Please design the one connection that earths a transformer's core. A second one would let current circulate, so everything else round the core is insulated. One per transformer, 300 a year.

The core's upper yoke is held by an earthed steel clamp with a 6 mm web. Clamp and core are painted, and the core's sheets have an insulating coat under the paint. Between them lies a 3 mm pressboard pad, which we can cut out to suit your part. Measured from the middle of the yoke along its centre line, the core's flat side face is 50 mm high and ends at 361 mm. The clamp has a 9 mm hole at 400 mm, and a clamping rod crosses at 450 mm. The rods press clamp, pad and yoke together.

Only leakage current flows in service. The joint is under mineral oil of up to 100 °C and can't be reached again once the tank is closed.

This contact has to last unseen for the life of the transformer, so I let the core's own clamping hold it. The strap is a length of copper flat bar, 165 × 20 × 3 mm, that lies in a window of the pad.

- **3 mm thick, like the pad.** The pressboard gives a little under the clamp, so the copper is pressed on the yoke. A thinner strap could lie loose.
- **From 250 to 415 mm.** It overlaps the core by 361 − 250 = 111 mm, a contact of 111 × 20 = 2220 mm².
- **9 mm hole at 400 mm.** An M8 bolt ties the strap to the clamp. The hole lies 39 mm beyond the core's face, so the bolt's head has room on the core side.

The bar is sawn, drilled and tumbled, then tinned by 8 µm so that its contact faces don't oxidise before they are closed. Paint or coat under the strap could leave the core unearthed. Just before assembly, both seats must therefore be rubbed down to bright steel: the clamp's face under the whole strap, and the core's outermost sheet over the 111 × 20 mm that the strap covers. The current is tiny; the size follows from contact and handling.

CAD program (CadQuery, mm):

```python
"""Core strap. The core's only earth: the clamp presses it on the yoke, through a window in the pad."""

import cadquery as cq

CLEAR = {4: 4.5, 5: 5.5, 6: 6.6, 8: 9, 10: 11, 12: 13.5, 20: 21}
CLAMP_PAD_T = 3
STRAP_X, STRAP_W, STRAP_BOLT_X = (250, 415), 20, 400


result = (
    cq.Workplane("XZ")
    .moveTo(sum(STRAP_X) / 2, 0)
    .rect(STRAP_X[1] - STRAP_X[0], STRAP_W)
    .moveTo(STRAP_BOLT_X, 0)
    .circle(CLEAR[8] / 2)
    .extrude(CLAMP_PAD_T)
)
```
